The floor of a high-pressure pump's cabinet, on which its two heavy units stand. Positions are x, y from its centre.

- Room between the cabinet's walls: 1,979 x 1,194 mm.
- Beneath: two box runners, 101.6 mm wide, along the long edges.
- On top: a corner post, 50.8 mm square, in each corner.
- Motor and oil pump: 690 kg on a base 480 mm long in x, with M10 screws at -330 ±210, -100 ±230.
- Oil tank: 290 kg, with M10 screws at 640 ±220, 50 ±430.
- Screws go in from above; nobody can reach underneath.
- Four water tubes of 6.35 mm pass down through a 60 mm grommet at -922, 35.
- 20 a year.

Nobody can hold a nut below, so the plate itself must carry the threads. That asks for thickness: 12.7 mm gives M10 screws 1.27 diameters of thread.

The motor unit is the hard case. Its 6.8 kN, taken at its screws, rests between runners whose centres are 1,092 mm apart, giving a moment of 1.15 kN m. If only the 480 mm strip under its base worked, the stress would be 89 MPa and the sag about 8 mm. The rest of the plate shares the load, so both will be lower, but some flexing remains. I accept it because motor and pump share a base of their own. The tank's screws stand within about 115 mm of the runners and load the plate little.

It is S235 plate, cut to fill the cabinet, with eight tapped holes and one 60 mm hole. The threads are masked when it is painted after welding.

CAD program (FreeCAD, mm):

```python
"""Pump bed."""

import FreeCAD as App
import Part
from FreeCAD import Vector

SHEET = 3.04
THICK = 12.7
DECK_X = 2780
ARM_X = 1410
ROOF_HOLE_X, DECK_HOLE_Y = ARM_X + 330, -330  # cable and water entries
PUMP_HOLE = 60
PUMP_X = 572
PUMP_Y = -330
PUMP_LENGTH = 1985
PUMP_DEPTH = 1200


def corners(w, h, at=(0, 0)):
    return [(at[0] + i * w / 2, at[1] + j * h / 2) for i, j in ((-1, -1), (1, -1), (1, 1), (-1, 1))]


def plate(outline, thickness, holes=()):
    """A flat piece on z = 0. outline: (length, width); holes: (diameter, points)."""
    length, width = outline
    part = Part.makeBox(length, width, thickness, Vector(-length / 2, -width / 2, 0))
    tools = [Part.makeCylinder(d / 2, thickness + 2, Vector(x, y, -1)) for d, points in holes for x, y in points]
    return part.cut(tools)


MOTOR_AT, TANK_AT = (-330, -100), (640, 50)
PUMP_BOLTS, TANK_BOLTS = corners(420, 460, MOTOR_AT), corners(440, 860, TANK_AT)
PUMP_INSIDE = (PUMP_LENGTH - 2 * SHEET, PUMP_DEPTH - 2 * SHEET)
WATER_DROP = (DECK_X / 2 - ROOF_HOLE_X - PUMP_X, DECK_HOLE_Y - PUMP_Y + 35)  # the water tubes leave through the bed and the deck

result = plate(PUMP_INSIDE, THICK, [(PUMP_HOLE, [WATER_DROP]), (10, PUMP_BOLTS + TANK_BOLTS)])
Part.show(result)
```
